Design the tray that carries a motor controller and a radio aerial in the nose of a drone. It fits between two side plates whose inner faces are 82 mm apart and whose front edge is the datum. The controller weighs 220 g, has a body of 52 × 84 mm and mounting holes on 42 × 94 mm, and is centred 19 mm behind the datum, so part of it hangs out ahead. The 10 g aerial stands upright on an M6 stud 57 mm ahead of the datum, away from the metal plates. Cooling air should reach the controller from below as well. The rotors shake everything at 20.2 Hz, and the tray must come out for service. Yearly need: 120.

Metal beside the aerial would shadow it, and 120 a year doesn't pay for a mould, so I print the tray in ASA, flat on its floor.

It is 82 mm wide and 110 mm long, with a floor of 2 mm. Four tapping screws hold it through the side plates, 10 and 64 mm behind the front edge. That leaves the front of the controller and the aerial overhanging, so the side rims rise from 8 mm at the ends to 20 mm round the front screws, where the bending is greatest. Cross ribs, 3 mm wide and 8 mm high, tie the rims together at the controller's screws. The rear rib alone would fill 0.6 mm of the width of both rear side screws' 2.2 mm pilot holes and force these screws off line, so both holes are cut through the rib as well, 2.2 mm across and 9 mm deep.

From there a tongue 3 mm thick narrows toward the aerial, with two ribs running out along it. Its 6.5 mm hole takes the stud, with the nut below. A window of 50 × 72 mm in the floor lets air onto the controller. How it behaves at 20.2 Hz is to be tested.

The part in CadQuery (millimetres):

```python
"""Nose tray. Its tongue holds the radio's aerial in the plastic nose, clear of all metal.
The origin is the middle of the floor's underside, 19 mm behind the side plates' front edge; y runs backward and z up."""

import math

import cadquery as cq

FRAME_X = 41
TRAY_H, TRAY_FLOOR, TRAY_RIM, TRAY_RAIL = 8, 2, 2, 9
NOSE_TRAY_L = 110
NOSE_TRAY_SCREWS = (-9, 45)
NOSE_RIM_H, NOSE_RIB = 20, 3  # deep rims and ribs carry the overhung controller and aerial
ESC_SCREWS = (42, 94)
AERIAL_Y = -76
TONGUE_T = 3
PILOT = 2.2

end, hung = NOSE_TRAY_L / 2, NOSE_TRAY_SCREWS[0]
x, y = ESC_SCREWS[0] / 2, -ESC_SCREWS[1] / 2
tip = (10, AERIAL_Y - 9)

window = cq.Workplane("XY").rect(50, 72).extrude(TRAY_FLOOR).edges("|Z").fillet(5)
floor = cq.Workplane("XY").rect(2 * FRAME_X, NOSE_TRAY_L).extrude(TRAY_FLOOR).cut(window)

rim = (
    cq.Workplane("YZ", origin=(FRAME_X - TRAY_RIM, 0, 0))
    .polyline([
        (-end, 0), (end, 0), (end, TRAY_H),
        (hung + 15, NOSE_RIM_H), (hung - 15, NOSE_RIM_H), (-end, TRAY_H),
    ])
    .close()
    .extrude(TRAY_RIM)
)
rails = (
    cq.Workplane("XY")
    .pushPoints([(FRAME_X - (TRAY_RAIL + 1) / 2, screw_y) for screw_y in NOSE_TRAY_SCREWS])
    .rect(TRAY_RAIL + 1, 8)
    .extrude(TRAY_H)
)
side = rim.union(rails)

bosses = cq.Workplane("XY").rarray(*ESC_SCREWS, 2, 2).circle(3.5).extrude(TRAY_H)

tongue = (
    cq.Workplane("XY")
    .polyline([tip, (x, y), (-x, y), (-tip[0], tip[1])])
    .close()
    .extrude(TONGUE_T)
)

cross_ribs = (
    cq.Workplane("XY")
    .pushPoints([(0, y), (0, -y)])
    .rect(2 * FRAME_X, NOSE_RIB)
    .extrude(TRAY_H)
)
dx, dy = tip[0] - x, tip[1] - y
tongue_rib = (
    cq.Workplane("XY")
    .center(x + dx / 2, y + dy / 2)
    .slot2D(math.hypot(dx, dy) + NOSE_RIB, NOSE_RIB, math.degrees(math.atan2(dy, dx)))
    .extrude(TRAY_H)
)

boss_holes = cq.Workplane("XY").rarray(*ESC_SCREWS, 2, 2).circle(PILOT / 2).extrude(TRAY_H)
side_holes = (
    cq.Workplane("YZ", origin=(FRAME_X - TRAY_RAIL, 0, 0))
    .pushPoints([(screw_y, TRAY_H / 2) for screw_y in NOSE_TRAY_SCREWS])
    .circle(PILOT / 2)
    .extrude(TRAY_RAIL + 1)
)
aerial_hole = cq.Workplane("XY").center(0, AERIAL_Y).circle(6.5 / 2).extrude(TONGUE_T)

result = (
    floor
    .union(side)
    .union(side.mirror("YZ"))
    .union(bosses)
    .union(tongue)
    .union(cross_ribs)
    .union(tongue_rib)
    .union(tongue_rib.mirror("YZ"))
    .cut(boss_holes)
    .cut(side_holes)
    .cut(side_holes.mirror("YZ"))
    .cut(aerial_hole)
)
```
